- Carrying handle of a 1.7 kg syringe pump, lifted by one hand with four fingers underneath.
- Datum: the case's rear deck is z = 0, with x to the right from the case's middle and y = 0 on the line through both fixing holes.
- The deck slopes down 10° to the back. The fixing holes and the sides of the tower's recess are upright, so they lean 10° to the front from z. The holes are centred on y = 0 halfway through the wall, the recess at z = 23.
- Left fixing: a 7.4 mm hole at x = -99.5, z = 0.
- Right fixing: a 7.4 mm hole at x = 81 in a seat at z = 20.5. The seat lies in a recess 22.4 mm wide with a round end at x = 92, in a tower that begins at x = 71.
- The case wall is 2.5 mm thick at both holes. Inside, a washer must squeeze a 1 mm flat seal to 0.8 mm against it.
- A 30 mm syringe barrel comes to about 28 mm in front of the line through the holes.
- Load: 67 N upward at x = 0, four times the weight.
- Splashed, wiped daily with ethanol or bleach.
- 10,000 a year.

Held at its ends, the handle sees 67 N x 99.5 x 81 / 180.5 = 2,990 N mm at x = 0. The section there is a channel about 25 mm wide and 5 mm high, with a 2.5 mm top and 3 mm sides. Its section modulus at the lower edges is about 35.5 mm³, so they see some 84 N/mm². Unfilled PC-ABS would yield at about 55, so I use nylon with 30% glass, injection moulded.

The hollow underside keeps the walls even, so they cool without sinks. The arch leaves 23 mm under its middle for the fingers. Its left end comes down to the deck and its right end lies flat in the tower's recess.

At each fixing a 6.5 mm spigot passes through the case and ends 0.8 mm beyond the inner face. The washer stops on the spigot, so the seal's squeeze doesn't depend on how hard the screw is tightened. Screws from inside cut their own thread in cored holes and leave the outside smooth for wiping.

The part in CadQuery (millimetres):

```python
"""Handle."""

import cadquery as cq
from math import radians, tan

WALL = 2.5
DRAFT = 1
TOWER_X = 71
PILOT = 2.4
BOSS_D = 6.5
SEAL_GAP = 0.8
HANDLE_W = 22
HANDLE_END = 92
HANDLE_T = 5
HANDLE_SEAT = 25.5
HANDLE_TOP = [(-107, 0), (-103.5, 12), (-91.5, 20.5), (-73, 25.3), (-50, 27.3), (0, 28), (40, 27.3), (HANDLE_END + 1, HANDLE_SEAT)]
HANDLE_UNDER = [(-92, 0), (-87.5, 12), (-78, 18.5), (-59, 22), (0, 23), (40, 22.3), (TOWER_X - 2, HANDLE_SEAT - HANDLE_T)]
HANDLE_SCREWS = [(-99.5, 0), (81, HANDLE_SEAT - HANDLE_T)]  # x, height of the seat


def post(at, d, z0, z1, taper=DRAFT):
    """A round boss or cored hole, d across at z0, that narrows by its draft toward z1."""
    high = z1 - z0
    cone = cq.Solid.makeCone(d / 2, d / 2 - high * tan(radians(taper)), high, cq.Vector(*at, z0))
    return cq.Workplane(obj=cone)


def under_arch(points, end):
    return (
        cq.Workplane("XZ")
        .moveTo(*points[0])
        .spline(points[1:], includeCurrent=True)
        .lineTo(end, points[-1][1])
        .lineTo(end, -20)
        .lineTo(points[0][0], -20)
        .close()
        .extrude(40, both=True)
    )


def handle_slab(inset, z0, z1):
    """The handle's plan at z0, drawn to z1 with draft."""
    half = HANDLE_W / 2 + 0.3 - inset
    end = HANDLE_END - HANDLE_W / 2
    bar = (
        cq.Workplane("XY", origin=(0, 0, z0))
        .moveTo(-115, -half)
        .lineTo(end, -half)
        .threePointArc((end + half, 0), (end, half))
        .lineTo(-115, half)
        .close()
        .extrude(z1 - z0, taper=DRAFT)
    )
    # the +y side swells by 3 in a shallow arc, 77 to each side of x = -11
    radius = (77**2 + 3**2) / (2 * 3)
    swell = post((-11, half + 3 - radius), 2 * radius, z0, z1).intersect(
        cq.Workplane("XY", origin=(-11, 10, 0)).box(170, 20, 100)
    )
    return bar.union(swell)


def handle_hollow():
    skin = [(HANDLE_TOP[0][0] + WALL, 0), (-101.3, 10.8), *[(x + 0.8, z - WALL) for x, z in HANDLE_TOP[2:]]]
    return handle_slab(3, -1, 32).intersect(under_arch(skin, 100))


def make_handle():
    handle = (
        handle_slab(0, 0, 32)
        .intersect(under_arch(HANDLE_TOP, 100))
        .cut(under_arch(HANDLE_UNDER, 100))
        .cut(handle_hollow())
    )
    spigot_top = under_arch([(a + 0.3, b - 0.6) for a, b in HANDLE_TOP], 100)
    for (x, z), top in zip(HANDLE_SCREWS, (15, HANDLE_SEAT - 1)):  # spigots through the case
        foot = z - WALL - SEAL_GAP
        handle = handle.union(post((x, 0), BOSS_D, foot, top + 3, -0.6).intersect(spigot_top))
        handle = handle.cut(post((x, 0), PILOT + 0.05, foot, z + (12.5 if z == 0 else 4.4), 0.55))
    return handle


result = make_handle()
```
